- Job: hold the upper eye of a wheel-suspension damper above the chassis plate of an indoor serving robot.
- Datum: the plate's top face, on the damper's upright centre line.
- Damper: eye 25 mm wide and 12 mm across, on a 6 mm pin that runs across the robot, 57.65 mm above the datum. Its body is 16 mm across, hangs over a slot in the plate and swings 3° fore and aft.
- Plate: 6.35 mm steel. The slot's front edge is 15 mm ahead of the centre line, so support is only available ahead of that.
- Room, with pin and clip: 20 mm outboard and 22 mm inboard of the centre line.
- Load: 500 N upward when the suspension strikes its bump stop, shock included.
- Indoor air, some floor water.
- 4,000 a year.

The eye hangs over a slot, so the tower has to stand ahead of it and reach back. I fold a U from 3.04 mm S235, with its web in front and two cheeks 26 mm apart that take the 25 mm eye between them. Both cheeks are drilled 6.1 mm in line after folding, so the pin is held at both ends.

The foot is 14 mm deep and stops 3 mm short of the slot. Above it the cheeks widen to 40 mm and carry the hole 32 mm behind the web's face.

The foot is the weakest section: 500 N acts about 27.6 mm behind its centroid, which gives 13.8 N m and about 53 MPa with the direct load. That is low for S235 and leaves margin for the weld to the plate.

Laser cutting and one folding set-up suit 4,000 a year without a die. The tower is powder coated together with the chassis, with both pin holes plugged: a coat of 0.06 to 0.08 mm a side would narrow them from 6.1 mm to less than the pin's 6 mm.

The model, in CadQuery:

```python
"""Damper tower. It stands at z = 0, with the outside of its web at y = 0."""

import cadquery as cq

CHASSIS_T = 6.35
CHASSIS_Z = 78
FLOOR = CHASSIS_Z + CHASSIS_T  # top of the chassis plate
HEAVY_SHEET = 3.04
WHEEL_D = 165
DAMPER_EYE = (-46, -22.5)
DAMPER_L = 82
EYE_D = 6.1
DAMPER_W = 26
TOWER_Y, TOWER_OVER, TOWER_FOOT = -78, 9.5, 14

AXLE_Z = WHEEL_D / 2
TOWER_W = DAMPER_W + 2 * HEAVY_SHEET
DAMPER_TOP, TOWER_REACH = AXLE_Z + DAMPER_EYE[1] + DAMPER_L, DAMPER_EYE[0] - TOWER_Y

height, reach = DAMPER_TOP + TOWER_OVER - FLOOR, TOWER_REACH

# The bent sheet: a channel, open towards +y
inside = (
    cq.Workplane("XY", origin=(0, HEAVY_SHEET, 0))
    .box(DAMPER_W, 60, height, centered=(True, False, False))
    .edges("|Z and <Y")
    .fillet(3)
)
channel = (
    cq.Workplane("XY")
    .box(TOWER_W, 60, height, centered=(True, False, False))
    .edges("|Z and <Y")
    .fillet(3 + HEAVY_SHEET)
    .cut(inside)
)

# The side view of the cheeks
side = (
    cq.Workplane("YZ")
    .polyline([
        (-1, 0),
        (TOWER_FOOT, 0),
        (TOWER_FOOT, 16),
        (reach + 8, height - 22),
        (reach + 8, height),
        (-1, height),
    ])
    .close()
    .extrude(TOWER_W, both=True)
    .edges(cq.selectors.NearestToPointSelector((0, TOWER_FOOT, 16)))
    .fillet(20)
    .edges(cq.selectors.NearestToPointSelector((0, reach + 8, height - 22)))
    .fillet(10)
    .edges(cq.selectors.NearestToPointSelector((0, reach + 8, height)))
    .fillet(8)
)

# The hole for the damper's bolt, through both cheeks
eye = (
    cq.Workplane("YZ", origin=(0, reach, DAMPER_TOP - FLOOR))
    .circle(EYE_D / 2)
    .extrude(TOWER_W, both=True)
)

result = channel.intersect(side).cut(eye)
```
